We need the lower cover of a small waterproof servo (IP67). Measure from the middle of its underside, z up, y lengthwise.

- The body above is 12 x 23 mm with 1 mm corners and meets the cover at z 6.6. Its eight-sided spigot, 10.64 x 21.64 mm with the corners cut by 2.9 mm and its eight upright edges rounded to R1.92, reaches down 1.3 mm and carries an O-ring of 0.45 mm cord.
- A warm motor, 10 mm across, stands at y -5.5 with its end at z 0.8. A 0.1 mm insulating film goes under it.
- Four M1.2 screws come from below at x ±4.85, y ±10.35. Their heads, 2 mm across and 0.7 mm high, mustn't stand proud.
- The lead leaves at the +y end, centred at z 2.1, in a soft grommet 4.76 x 2.26 mm.

It shows black, and the colour mustn't chip. 30,000 a year.

The motor decides the walls: 0.8 mm at the sides leaves it 0.2 mm of air, and a 0.5 mm floor leaves 0.2 mm above the film. I mill the cover from 6061-T6 bar and anodise it black, since the colour is then part of the surface. A die casting would be cheaper but doesn't take a clean coloured anodising.

The mouth fits the spigot with 0.03 mm a side. Above that, a rebate 0.5 mm deep leaves the ring a 0.30 mm gap, about a third less than its cord. A 30 degree funnel leads the ring in without cutting it.

Each corner is relieved 2.5 mm square and 0.8 mm deep, which sinks the screw head by 0.1 mm. The relief's inner corner is R1.8: it clears the head and keeps 0.34 mm of wall to the sealed room. The lead's slot is 4.6 x 2.1 mm, so it squeezes the grommet by 0.08 mm all round.

The part in build123d (millimetres):

```python
"""Bottom case."""

from math import pi, radians, tan
from build123d import *

LENGTH = 23
WIDTH = 12
CORNER_R = 1
LOWER_JOINT = 6.6
EDGE_BREAK = 0.1
RELIEF, RELIEF_DEPTH = 2.5, 0.8
RELIEF_R = 1.8  # the inner corner runs close round the screw's head, to leave a wall to the sealed room
FUNNEL_L = 0.3
FUNNEL_ANGLE = 30
FUNNEL_SLOPE = tan(radians(FUNNEL_ANGLE))
CORNER_CUT, ROOM_R = 3.3, 1.6
REBATE = 0.38
PILOT = 0.65
COVER_WALL = 0.8
WALL = 1
REBATE_DEPTH = 0.5
PILOT_DEPTH = 1.4
MOUTH = REBATE - FUNNEL_L * FUNNEL_SLOPE
FLOOR = 0.5
SCREW_EDGE = 1.15
SCREW_HOLE_D = 1.3
SCREWS = [(i * (WIDTH / 2 - SCREW_EDGE), j * (LENGTH / 2 - SCREW_EDGE)) for j in (-1, 1) for i in (-1, 1)]
LEAD_Z, LEAD_SLOT = 2.1, (4.6, 2.1)  # low and flush: lead first, the body tilts into a cut-out 23.5 long in a 2 mm plate
STANDING = (Align.CENTER, Align.CENTER, Align.MIN)


def level(z):
    return Plane.XY.offset(z)


def edges_at(shape, z):
    return shape.edges().filter_by(lambda e: abs(e.bounding_box().min.Z - z) < 1e-4 and abs(e.bounding_box().max.Z - z) < 1e-4)


def case_outline(z, inset=0):
    with BuildSketch(level(z)) as outline:
        RectangleRounded(WIDTH - 2 * inset, LENGTH - 2 * inset, CORNER_R - inset)
    return outline.sketch


def room_corners(inset, start=None):
    """Corners of the sealed room's octagon, counter-clockwise; start cuts it off square at that Y."""
    x, y, cut = WIDTH / 2 - inset, LENGTH / 2 - inset, CORNER_CUT - inset * (1 - tan(pi / 8))
    near = [(-x, cut - y), (cut - x, -y), (x - cut, -y), (x, cut - y)] if start is None else [(-x, start), (x, start)]
    return near + [(x, y - cut), (x - cut, y), (cut - x, y), (-x, y - cut)]


def room_radius(inset):
    return ROOM_R + WALL - inset


def room_outline(z, inset, start=None):
    with BuildSketch(level(z)) as outline:
        Polygon(*room_corners(inset, start), align=None)
        fillet(outline.vertices(), room_radius(inset))
    return outline.sketch


def joint_socket(joint, way):
    """What a cover gives up to the middle case's spigot: the pilot, the rebate for the case ring, and one funnel that leads into both."""
    with BuildPart() as socket:
        extrude(room_outline(joint, PILOT), way * PILOT_DEPTH)
        extrude(room_outline(joint, REBATE), way * REBATE_DEPTH)
        loft([room_outline(joint, MOUTH), room_outline(joint + way * (COVER_WALL - MOUTH) / FUNNEL_SLOPE, COVER_WALL)], ruled=True)
    return socket.part


with BuildPart() as case:
    extrude(case_outline(0), LOWER_JOINT)
    chamfer(edges_at(case, 0), EDGE_BREAK)
    # The room clears the motor by 0.2 all round
    extrude(room_outline(FLOOR, COVER_WALL), LOWER_JOINT, mode=Mode.SUBTRACT)
    add(joint_socket(LOWER_JOINT, -1), mode=Mode.SUBTRACT)
    # Corner reliefs for the screw heads
    with BuildSketch():
        with GridLocations(WIDTH, LENGTH, 2, 2):
            RectangleRounded(2 * RELIEF, 2 * RELIEF, RELIEF_R)
    extrude(amount=RELIEF_DEPTH, mode=Mode.SUBTRACT)
    with Locations(*SCREWS):
        Cylinder(SCREW_HOLE_D / 2, LOWER_JOINT, align=STANDING, mode=Mode.SUBTRACT)
    # Slot for the grommet
    with BuildSketch(Plane.XZ.offset(-LENGTH / 2)):
        with Locations((0, LEAD_Z)):
            SlotOverall(*LEAD_SLOT)
    extrude(amount=2 * WALL, mode=Mode.SUBTRACT)
    chamfer(case.faces().sort_by(Axis.Y)[-1].inner_wires()[0].edges(), EDGE_BREAK)

result = case.part
```
